- Drives a wire clamp: it turns in place while a threaded steel cage climbs it.
- Datum: top of the brass bar on which its tip stands.
- Cage roof: M3 x 0.5, 1.85 mm deep over both leaves; its top travels from 1.85 to 5.35 mm above the datum.
- Plastic shoulder: top at 7.0 mm, with a 3.4 mm hole. The bore above it is 4.76 mm at the floor.
- A plastic hook, its underside at 9.0 mm and its nose 1.8 mm from the axis, must keep the screw in. The screw is pushed in past it from above.
- Tool: 0.8 x 4 mm blade, 0.5 Nm, 80 N push.
- Axial force when tight: 1000 N.
- Cabinet air, 40 °C. Annual need: 180,000.

The shank is 7 mm long, so the tip meets the bar as the head meets the shoulder. Thread runs over 6.25 mm of it, beyond the 5.35 mm that the cage reaches.

The head is 4.6 mm across and 1.8 mm high. It fits the bore, overlaps the 3.4 mm hole by 0.6 mm a side for the driver's push, and leaves 0.2 mm under the hook, which catches it by 0.5 mm. Its edges are rounded to 0.2 mm to pass the hook. The slot is 0.9 mm deep, half the head's height, and nominally 0.8 mm wide like the blade, so its tolerance must lie on the wide side.

At this number the screw is cold headed from 23MnB4 wire, slotted and thread rolled, with no turning waste. It is tempered to class 10.9 and plated. At the thread's root, 0.5 Nm gives 16 x 500 / (π x 2.39³) = 187 MPa in shear, well within that class. A 0.4 mm cone at the tip finds the cage's thread.

The model, in build123d:

```python
"""Clamp screw."""

from build123d import *

SCREW_D = 3
SCREW_L = 7
HEAD_D, HEAD_H, SLOT_W, SLOT_H = 4.6, 1.8, 0.8, 0.9  # for a blade 0.8 x 4, ISO 2380


def round_at(sketch, radius, *corners):
    fillet([sketch.vertices().sort_by_distance((*corner, 0))[0] for corner in corners], radius)


with BuildPart() as screw:
    with BuildSketch(Plane.XZ) as section:
        Polygon((0, 0), (SCREW_D / 2 - 0.4, 0), (SCREW_D / 2, 0.4), (SCREW_D / 2, SCREW_L), (HEAD_D / 2, SCREW_L),
                (HEAD_D / 2, SCREW_L + HEAD_H), (0, SCREW_L + HEAD_H), align=None)
        round_at(section, 0.2, (SCREW_D / 2, SCREW_L), (HEAD_D / 2, SCREW_L), (HEAD_D / 2, SCREW_L + HEAD_H))
    revolve()
    with Locations((0, 0, SCREW_L + HEAD_H)):
        Box(HEAD_D, SLOT_W, 2 * SLOT_H, mode=Mode.SUBTRACT)

result = screw.part
```
